A robot's tray rack has two upright steel channels welded to a cross channel, all of 1.21 mm sheet, 150 mm wide and 23 mm deep. The cross channel's web stops 21.8 mm short of the upright's web, so the outer corner has a gap. This part reinforces that corner from inside.

Datum: where the upright web's inner face (x = 0) meets the plane of the cross web's top face (z = 0); inboard is negative x.

- Two pairs of M6 bolts hold the rack down, at x = -29.8 and -59.8, y = ±30, through this part.
- Both channels are open on their inner side over 96 mm of their width, and the part goes in that way.
- A 4 mm cable runs up the upright at y = 0, its centre 5.8 mm from the web.
- Load: up to 45 N m in the corner when someone pushes the rack sideways.
- 600 a year.

The missing link is a tie between the two webs, so the part is a plain angle that lies against both. Divided by the channel's depth of 21.8 mm between faces, 45 N m makes a pull of 2.06 kN. At the bolt holes the angle has (84 - 14) × 1.9 = 133 mm² left, so a straight pull would load it to only 16 MPa.

But the pull has to turn the corner, and that opens the bend. The lower leg is free for the 21.8 mm between the cross web's end and the heel, and 2.06 kN on that lever is the whole 45 N m again. On 84 × 1.9² / 6 = 50.5 mm³ this makes 890 MPa, where DC01 may yield at 140: alone, the angle carries about 7 N m and does not reinforce the corner enough. The pull has to reach the upright's side walls, and a leg wide enough for that would not pass the 96 mm opening.

So the upright's designer is asked to close the gap: the upright's web is to be turned inward at the foot, as it is at the top. This flap of 1.21 mm sheet is 147 mm wide, reaches 21.5 mm in from the web's inner face, and is notched at the upright's lips and bends. It lies flush with the cross web, under the angle's lower leg, and is TIG welded to the cross web and to the upright's side walls. Its seams on the side walls, 2 × 17 × 1.21 = 41 mm², then pass the pull on at 50 MPa in shear, where DC01 may yield at 140 / √3 = 81, and the channels' own welded side walls take it from there. The angle backs the seam between flap and cross web, and its heel, rounded to 3.9 mm outside, clears the flap's inside bend of 1.6 mm. The corner needs the flap for its 45 N m: an upright without it must not go into a rack.

A width of 84 mm passes the 96 mm opening with 6 mm on each side. The lower leg, 80 mm long, reaches 20 mm past the farther bolts, and the upper one climbs 70 mm up the web; both have room for spot welds. At 1.9 mm the sheet also spreads the bolt heads' pressure over the thinner channel, and stays clear of the cable.

It is DC01 like the channels, laser cut with one bend, and is painted with the finished frame. One shape serves both corners.

CAD program (CadQuery, mm):

```python
"""Foot bracket."""

import cadquery as cq

SKIN_T = 1.21
PLATE_T = 1.9
PLATE_R = 2
COARSE = {4: 5.2, 5: 6, 6: 7}  # where folded or welded pieces must find each other
WIDTH = 470
RACK_BOLT_X, RACK_BOLT_Y = (174, 204), 30
FOOT_W, FOOT_L, FOOT_H = 84, 80, 70
BOTH = (-1, 1)

RACK_BOLT_XY = [(s * x, t * RACK_BOLT_Y) for s in BOTH for x in RACK_BOLT_X for t in BOTH]

heel = WIDTH / 2 - SKIN_T
bend = PLATE_R + PLATE_T
bracket = (
    cq.Workplane("XZ")
    .moveTo(-FOOT_L, 0)
    .lineTo(-bend, 0)
    .tangentArcPoint((0, bend), relative=False)
    .lineTo(0, FOOT_H)
    .lineTo(-PLATE_T, FOOT_H)
    .lineTo(-PLATE_T, bend)
    .tangentArcPoint((-bend, PLATE_T), relative=False)
    .lineTo(-FOOT_L, PLATE_T)
    .close()
    .extrude(FOOT_W / 2, both=True)
    .copyWorkplane(cq.Workplane("XY", origin=(0, 0, PLATE_T)))
    .pushPoints([(x - heel, y) for x, y in RACK_BOLT_XY if x > 0])
    .hole(COARSE[6])
)

result = bracket
```
